A saw's spindle column travels fore and aft inside a sheet-metal cowl. Design the cowl's front wall.

Sizes are from the spindle's axis sideways, and from the deck upward. The cowl's right side is at 108 mm. Its left side is at 174 mm up to 303 mm high, slopes in to 150 mm at 346 mm, then steps level to 108 mm. The roof's underside is at 562 mm.

The wet room's wall stands 1 mm in front. Spindle and microscope arm reach through its opening: 130 mm left, 82 mm right, 247 mm high. The complete cowl is lowered over them. Behind, the column's slide comes within 8 mm of the new wall's front face.

Warm air must escape above the wet room's roof, which is at 279 mm. A bracket that steadies the console joins the front face 60 mm left, from 299 to 561 mm.

Stray mist only. 80 a year.

With the slide coming within 8 mm of the front face, there is no depth for flanges or ribs. The wall is therefore one flat 2 mm sheet, which leaves 6 mm of clearance. It is laser-cut from DC01, welded to the cowl's sides and roof, which stiffen its edges, and powder-coated afterwards.

The outline follows the sides, shoulder included. The lower edge stays 2 mm above the deck.

The large opening reaches 132 mm left, 84 mm right and 249 mm up. That is 2 mm beyond the opening in the wet room's wall, so a small error in placing the cowl does not narrow the way for spindle and arm. It is open at the bottom, because the cowl comes down over parts that already stick out. Two legs remain, 42 and 24 mm wide.

Warm air leaves by 40 round holes of 6 mm, eight across and five high at a pitch of 9 mm, about 1,130 mm² in all. They lie from 66 to 135 mm left and 281 to 323 mm up. So they start just above the wet room's roof, and end 6 mm short of the bracket.

A single vent of about that area, 42 mm wide and up to 43 mm high, would let fingers in to the moving slide. The slide reaches 74 mm left of the axis, and so passes behind the innermost holes, 6 mm from the sheet. ISO 13857 asks for 5 mm from such holes to the danger, and the slide stays 8 mm behind the front face.

The model, in build123d:

```python
"""Cowl front. The spindle's axis is at x = 10 and the deck's top at z = 869; x runs to the right, y to the rear."""

from build123d import *

X, Y, Z = Vector(1, 0, 0), Vector(0, 1, 0), Vector(0, 0, 1)


def pm(half, middle=0):
    """The two values that lie half to each side of middle."""
    return (middle - half, middle + half)


SEAM_Z = 870  # 1 mm above the deck
SHEET = 2
BODY_REAR = 7
SHIELD_X = (-128, 100)
SHIELD_Z = (850, 1146)
COWL_X, COWL_Y, COWL_TOP = (-98, 118), (BODY_REAR + 1, 460), 1433  # the cover round the column
COWL_SHOULDER = ((-164, 1172), (-140, 1215))
DECK_Z = SEAM_Z - 1
ADD = Mode.ADD
CUT = Mode.SUBTRACT


def prism(axis, span, corners, mode=ADD):
    """Extrudes an outline of corners (u, v) or (u, v, radius) over span. u, v are y, z along X; x, z along Y; x, y along Z."""
    plane = Plane.YZ.offset(min(span)) if axis == X else Plane.XZ.offset(-min(span)) if axis == Y else Plane.XY.offset(min(span))
    with BuildSketch(plane) as outline:
        Polygon(*[corner[:2] for corner in corners], align=None)
        for u, v, radius in (corner for corner in corners if len(corner) == 3 and corner[2]):
            fillet(outline.vertices().sort_by_distance((u, v, 0))[0], radius)
    extrude(outline.sketch, amount=max(span) - min(span), dir=axis, mode=mode)


def block(xs, ys, zs, mode=ADD, r=0, axis=Z):
    """A box between limits; its edges along axis have the radius r."""
    span, us, vs = (xs, ys, zs) if axis == X else (ys, xs, zs) if axis == Y else (zs, xs, ys)
    prism(axis, span, [(us[i], vs[k], r) for i, k in ((0, 0), (1, 0), (1, 1), (0, 1))], mode)


def cowl_flank():
    return [(COWL_X[0], COWL_TOP - SHEET), (COWL_X[0], COWL_SHOULDER[1][1]), *COWL_SHOULDER[::-1], (COWL_SHOULDER[0][0], DECK_Z + SHEET)]


def cowl_outline(ys):
    prism(Y, ys, [*cowl_flank(), (COWL_X[1], DECK_Z + SHEET), (COWL_X[1], COWL_TOP - SHEET)])


with BuildPart() as front:
    cowl_outline((COWL_Y[0], COWL_Y[0] + SHEET))
    block((SHIELD_X[0] + 6, SHIELD_X[1] - 6), pm(20), (800, SHIELD_Z[1] - 28), CUT, r=8, axis=Y)
    with BuildSketch(Plane.XZ.offset(-COWL_Y[0])):  # warm air leaves here, by holes too small for a finger
        with Locations((-90.5, 1171)):
            with GridLocations(9, 9, 8, 5):
                Circle(3)
    extrude(amount=-SHEET, mode=CUT)

result = front.part
```
